A vertical ball screw hangs from a pair of angular contact bearings at its upper end. This part closes their housing from below and carries the hanging load.

- Bearings: 15 × 32 × 9 mm each, two together, in a 32 mm bore 19.5 mm deep.
- Only the outer rings may be touched; they begin at about 27 mm diameter.
- The 20 mm screw turns through the middle.
- Housing threads: four M3 on a 38.5 mm circle, tightened to 1 N m.
- Load: 216 N steady, 2,040 N at peak, downward.
- Room: 46 mm diameter about the screw; a moving part comes within 11 mm of the housing's face, and within 6 mm if it squeezes its end buffers flat.
- Greased, indoors.
- One per robot, 300 a year.

The two bearings fill 18 mm of the 19.5 mm bore, so 1.5 mm remains. A spigot 1.8 mm long reaches the outer rings before the flange reaches the housing. The 0.3 mm gap that is left proves that the rings are clamped.

The part is round, so it is turned from C45 bar, drilled in a jig and blackened. The spigot is 31.94 mm in diameter, to slip into the bore. The 27 mm hole keeps it off the inner rings and leaves 3.5 mm all round the screw.

Four M3 screws at 1 N m pull about 1,670 N each, 6,700 N together, against a peak of 2,040 N. The flange is 45 mm across and 3.5 mm thick. It covers the button heads' full width and stays inside the 46 mm of room, 0.5 mm clear all round. With the heads it stands 5.45 mm off the housing, 0.55 mm short of the moving part at its nearest.

The part in build123d (millimetres):

```python
"""Column retainer, drawn upside down: z = 0 is the flange's face towards the housing, and the spigot, which points up when fitted, lies below it."""

from dataclasses import dataclass
from math import cos, radians, sin
from types import SimpleNamespace as Sizes
from build123d import *

CLEARANCE = {3: 3.4, 4: 4.5, 5: 5.5, 6: 6.6, 8: 9}
COUNTERBORE = {4: 7.5, 5: 9.5, 6: 11, 8: 14}
SMALL_PIN, LARGE_PIN = Sizes(d=5, length=16, sunk=6), Sizes(d=6, length=20, sunk=9)  # ISO 2338
LEAD_IN = 0.5
PIN_SLOT = 1
MOTOR_60 = Sizes(side=60, length=118, flange=6.5, flat=18.5, flute=6, pilot=50, circle=70, screw=(5, 16), shaft=14, shaft_length=30,
                 cap=22, rotor=30, stack=44, box=(61, 90, 14), encoder_box=9, power_at=55, encoder_at=95, watts=400, torque=1.27)
MOTOR_80 = Sizes(side=80, length=142, flange=8, flat=23.5, flute=8, pilot=70, circle=90, screw=(6, 18), shaft=19, shaft_length=35,
                 cap=22, rotor=42, stack=50, box=(50, 76, 10), encoder_box=0, power_at=63, encoder_at=95, watts=750, torque=2.4)
GUIDE_20 = Sizes(size=20, rail_high=15.5, high=28, lift=6, wide=42, long=69, steel=48, rows=(-16, 16), across=16, thread=5, deep=7.5,
                 screw=(5, 16), sunk=8.5, rail_grams=2.1, grams=240)
GUIDE_15 = Sizes(size=15, rail_high=12.5, high=24, lift=4.5, wide=34, long=57, steel=40, rows=(-13, 13), across=13, thread=4, deep=6,
                 screw=(4, 14), sunk=5.3, rail_grams=1.25, grams=150)
COUPLING_40 = Sizes(d=40, hub=20, gap=10, screw=(4, 12), offset=14, seat=4, grams=60)
COUPLING_30 = Sizes(d=30, hub=11, gap=8, screw=(3, 10), offset=10.5, seat=3.5, grams=18)
BUFFER_20 = Sizes(d=20, long=16, stud=6, stud_length=8, pocket=25, grams=9)
BUFFER_15 = Sizes(d=15, long=12, stud=4, stud_length=6, pocket=21, grams=4)
PLATE = 12
RETAINER_SPIGOT = 1.8
RETAINER_PLAY = 0.06
EDGE = 0.3
BASE = Sizes(
    name="Base", length=720, half=85, edge=1, wall=9, wall_top=56, slot_z=32, stroke=450, carriage_at=190, axis=50, thrust=1275,
    crown=85, shoulder=80, skirt=53, cover_half=100, crown_half=58, slope=8, cover_r=7, cover_screws=((10, 704), 37),
    ports=((80.5, 52), (76.5, 9)), end_plate=5, adapter=12, motor=MOTOR_80, lead_side=1, poles=4,
    carriage=160, outer=113, strip_top=88, strip_y=107, strip_x=(-67.5, -40, 40, 67.5), strip_screw=(6, 20), strip_pin=LARGE_PIN,
    sensors=(160, 186, 592, 618), sensor_sides=(-1,),
    # floor, guides and drive
    floor=14, seat=16, rib=(39, 19), seat_out=71, gutter=13, guide=GUIDE_20, rail_y=53.7, rail_holes=(118, 10), block_screw=(5, 25),
    arch=28.5, drop=93, void=(57, 60, 12, 20), notch=(20, 64), relief=(26, 64),
    screw=25, journal=17, drive_end=15, coupling=COUPLING_40, lock_nut=(28, 5), spacer=5,
    fixed=("7203", 17, 40, 12), free=("6003", 17, 35, 10), lip=34, retainer=(58, 49, 4), retainer_screw=(4, 12),
    nut=Sizes(d=40, flange=62, flats=44, thick=12, body=42, circle=51, angle=30, port=20.5, screw=(6, 25), at=-20, grams=450),
    carrier=Sizes(long=82, half=28, y=23.5, first=28, shim_pairs=2, screw=(5, 12), sunk=5.2, thread=10.5),
    tower=54, foot=(70.5, 20), foot_y=62, foot_x=(22, 64), pin_x=43, foot_screw=(8, 35), cavity=43, spigot=48,
    buffer=BUFFER_20, proud=(6, 6), buffers=(40, 67), tail_buffers=(40, 56), tail_x=709, socket=(-68.5, 51), earth=(30, 1, 44))
COLUMN = Sizes(
    name="Column", length=590, half=68, edge=1, wall=7.2, wall_top=46, slot_z=10.2, stroke=375, carriage_at=167, axis=33, thrust=680,
    crown=68, shoulder=64, skirt=41, cover_half=81, crown_half=41, slope=5, cover_r=6, cover_screws=((-5, 595), 32.5),
    ports=((64.4, 41.5), (45, 4.6)), end_plate=PLATE, adapter=0, motor=MOTOR_60, lead_side=-1, poles=6,
    carriage=140, outer=92.5, strip_top=70, strip_y=87.3, strip_x=(-61, 61), strip_screw=(5, 20), strip_pin=SMALL_PIN,
    # sensors, floor, guides and drive
    sensors=(138, 164, 515), sensor_sides=(-1,),
    floor=10, seat=8, rib=None, seat_out=56.8, gutter=7, guide=GUIDE_15, rail_y=42.5, rail_holes=(87, 9), block_screw=(4, 30),
    arch=22.8, drop=75.3, void=(47, 46.5, 9, 19), notch=(20, 54), relief=(26, 62),
    screw=20, journal=15, drive_end=12, coupling=COUPLING_30, lock_nut=(25, 5), spacer=2,
    fixed=("7002", 15, 32, 9), free=("6002", 15, 32, 9), lip=27, retainer=(45, 38.5, 3.5), retainer_screw=(3, 10),
    nut=Sizes(d=36, flange=58, flats=40, thick=10, body=40, circle=47, angle=40, port=18, screw=(5, 20), at=5, grams=330),
    carrier=Sizes(long=48, half=22.5, y=18.5, first=23, shim_pairs=1, screw=(5, 12), sunk=6, thread=8.8),
    tower=46, foot=(56, 18), foot_y=51.3, foot_x=(22, 56), pin_x=39, foot_screw=(5, 25), cavity=35, spigot=40,
    buffer=BUFFER_15, proud=(5, 6), buffers=(34, 41), tail_buffers=(34, 41), tail_x=None, socket=(39, 35), earth=(12, -1, 33))
FOOT = Sizes(wide=236, thick=15, spare=(66.5, 57.5))
BACK = Sizes(x=-15, wide=120, high=400, thick=15, screws=(-30, 0, 30), screw=(8, 25), pins=48)
COLUMN_GAP = 0.5
FOOT_TOP = BASE.strip_top + FOOT.thick
COLUMN_Y = PLATE + BASE.carriage_at + BACK.x
COLUMN_Z = FOOT_TOP + COLUMN_GAP + COLUMN.end_plate + COLUMN.length
BASE.frame = Plane((0, PLATE, 0), x_dir=(0, 1, 0), z_dir=(0, 0, 1)).location
COLUMN.frame = Plane((0, COLUMN_Y, COLUMN_Z), x_dir=(0, 0, -1), z_dir=(0, -1, 0)).location
UP = (0, 0, 1)
BELOW = Align.CENTER, Align.CENTER, Align.MAX
ABOVE = Align.CENTER, Align.CENTER, Align.MIN


@dataclass(frozen=True)
class Holes:
    """Like holes in one face. way: out of that face; depth: of the full diameter d."""
    name: str
    way: tuple
    at: list
    d: float
    depth: float
    through: bool = False
    kind: str = "drilled"  # or tapped, reamed, milled, bored, slot
    thread: float = 0
    pitch: float = 0
    thread_depth: float = 0
    counterbore: tuple = (0, 0)
    mouth: float = 0  # across the countersink or lead-in
    along: tuple = ()  # a slot's direction
    flat: bool = False  # its floor has no drill point


def clear(name, way, at, size, depth, sunk=0):
    return Holes(name, way, at, CLEARANCE[size], depth, True, counterbore=(COUNTERBORE[size], sunk) if sunk else (0, 0))


def table(*groups):
    return {holes.name: holes for holes in groups if holes}


def drill(holes):
    """Cuts a table of holes into the part that is being built."""
    for h in holes.values():
        if h.kind == "slot":
            mouth = Plane(h.at[0], x_dir=h.along, z_dir=h.way)
            for wide, depth, taper in ((h.d, h.depth, 0), (h.mouth, LEAD_IN, 45)):
                with BuildSketch(mouth) as slot:
                    SlotCenterToCenter(PIN_SLOT, wide)
                extrude(slot.sketch, -depth, taper=taper, mode=Mode.SUBTRACT)
            continue
        with Locations(*[Plane(point, z_dir=h.way) for point in h.at]):
            for d, depth in ((h.d, h.depth), (h.thread, h.thread_depth), h.counterbore):
                if d:
                    Cylinder(d / 2, depth, align=BELOW, mode=Mode.SUBTRACT)
            if h.mouth:
                Cone(h.d / 2, h.mouth / 2, (h.mouth - h.d) / 2, align=BELOW, mode=Mode.SUBTRACT)


def circle_of_four(x, z, circle, angle=45):
    """Four points about the screw's axis, at this angle above and below the level."""
    y, up = circle / 2 * cos(radians(angle)), circle / 2 * sin(radians(angle))
    return [(x, a * y, z + b * up) for a, b in ((1, 1), (-1, 1), (-1, -1), (1, -1))]


def retainer_holes(m):
    _, circle, thick = m.retainer
    return table(clear("screws", UP, [(y, z, thick) for _, y, z in circle_of_four(0, 0, circle)], m.retainer_screw[0], thick))


m = COLUMN

outside, _, thick = m.retainer
with BuildPart() as part:
    Cylinder(outside / 2, thick, align=ABOVE)
    Cylinder((m.fixed[2] - RETAINER_PLAY) / 2, RETAINER_SPIGOT, align=BELOW)
    for end in (0, -1):
        chamfer(part.faces().sort_by(Axis.Z)[end].edges(), EDGE)
    Hole(m.lip / 2)
    drill(retainer_holes(m))

result = part.part
```
